On the top shelf of a drinks robot, bottles slide toward the column when the robot brakes. They need a low barrier there.

- The shelf has an upright wall along its column side, 146 mm wide, 10 mm high and 2.5 mm thick. The barrier may lean on the side that faces the bottles.
- A silicone pad 2 mm thick covers the shelf. Its notch leaves the bare shelf free for 5 mm in front of the wall and 3 mm beyond each of its ends.
- Bottles are 118 mm wide and 222 mm tall to the cap. Two stand side by side, with their centres 50 mm left and 70 mm right of the middle.
- Up to 5 kg brakes at 1.8 m/s².
- The shop fits it after the shelf is in place, without drilling.
- It is seen by shoppers and wiped clean. 3,000 a year.

The push is small: 5 kg × 1.8 m/s² = 9 N. A flat strip of 3 mm acrylic is enough, cut by laser with a clean edge and no mould.

It is 228 mm wide and 60 mm high, which catches both bottles well past their centres. Only its foot, 142 mm wide, goes down to the shelf, inside the pad's notch. The wider part starts 3 mm up and so passes 1 mm above the pad, which can still be taken out for washing.

The strip is taped to the wall's face. Bottles that push above the wall tip the strip over the wall's top edge and pull its foot away, so the tape has to hold it. With all 9 N at the top edge, 55 mm above the middle of a tape 142 mm wide and 10 mm high, the pull at the tape's lower edge is 9 × 55 / (142 × 10² / 6) = 0.2 MPa. Acrylic foam tape bears about 0.5 MPa in a short pull, so the strip needs that kind, over the full height of the wall. At 1 mm thick it still leaves 1 mm between the foot and the pad. If all 9 N acted at the top edge, 50 mm above the wall, the bending over the wall's 146 mm would be about 2 MPa, far below what acrylic bears.

The two upper corners are rounded to 3 mm for hands and cloths.

The part in CadQuery (millimetres):

```python
"""Back stop, drawn lying flat: x runs along the shelf's wall from its middle, y up from the shelf, and z from the wall's face toward the bottles."""

import cadquery as cq

ROOT_W = 146
BACK_STOP = (228, 60, 3)

w, h, foot = BACK_STOP[0] / 2, BACK_STOP[1], ROOT_W / 2 - 2

result = (
    cq.Workplane("XY")
    .polyline([(-foot, 0), (foot, 0), (foot, 3), (w, 3), (w, h), (-w, h), (-w, 3), (-foot, 3)])
    .close()
    .extrude(BACK_STOP[2])
    .edges("|Z and >Y")
    .fillet(3)
)
```
